In a centrifuge's chamber a plastic throat hangs inside a painted steel bowl. The ring-shaped gap between them would collect spilled samples. This part closes it and lets a cloth wipe from throat to bowl without meeting a crevice.
- Datum: the throat's lower end, z up.
- Throat: 164.6 mm inside and 169.7 mm outside at its end, its outside widening upward by 1° a side.
- Bowl: 172.1 mm inside at z -4, also widening upward by 1° a side.
- The part is fitted to the throat first; both are then lowered into the bowl from above.
- A rotor 156 mm across spins inside and must not be touched.
- Buffer spills, wiping with 70% ethanol, rooms from 4 to 40 °C.
- 4,000 machines a year, one in each.

The seal has to bridge from the throat's inner edge to the bowl's wall, so its visible face is a cone. It starts flush with the throat's inside and runs outward and down to the bowl within 4.2 mm. Liquid runs off it into the bowl, and a cloth passes over it. It never comes further in than the throat, which leaves the rotor 4.3 mm.

At the lower edge a lip stands 0.4 mm a side larger than the bowl. The wall squeezes it, and it still touches where the bowl is up to 0.4 mm out of round.

A cuff about 1 mm thick reaches 4 mm up the throat's outside. It centres the ring and gives the glue a face. It stays about 0.3 mm from the bowl, so only the lip rubs as the throat is lowered.

EPDM stands water and ethanol and stays soft in a cold room. The ring is compression moulded, and its lip is soft enough to strip from the mould.

The part in FreeCAD (millimetres):

```python
"""Throat seal."""

import math
import FreeCAD as App
import Part
from FreeCAD import Vector


def tan(degrees):
    return math.tan(math.radians(degrees))


WALL, DRAFT = 2.5, 1
TOWER_Z = 235.5
FLANGE_Z = TOWER_Z - WALL  # underside of the housing's inner flange, which rests on the plate welded on top of the bowl
GUARD_T = 3
GUARD_Z = FLANGE_Z - GUARD_T
BOWL_R = 88.2
BOWL_T = 1.5
DECK_Z, THROAT_R, THROAT_H = TOWER_Z + WALL, 83, 40


def turned(profile):
    """A round body from its half section, as (radius, z)."""
    points = [Vector(r, 0, z) for r, z in profile]
    face = Part.Face(Part.makePolygon(points + points[:1]))
    return face.revolve(Vector(0, 0, 0), Vector(0, 0, 1), 360)


inner, wall = THROAT_R - THROAT_H * tan(DRAFT), BOWL_R - BOWL_T - (GUARD_Z - DECK_Z + THROAT_H + 4) * tan(DRAFT)
outer = inner + WALL + WALL * tan(DRAFT)

result = turned([(inner, 0), (outer, 0), (outer + 4 * tan(DRAFT), 4), (outer + 1, 4), (outer + 1, -1), (wall + 0.4, -3.6), (wall + 0.4, -4.2), (wall - 0.1, -4.2)])
Part.show(result)
```
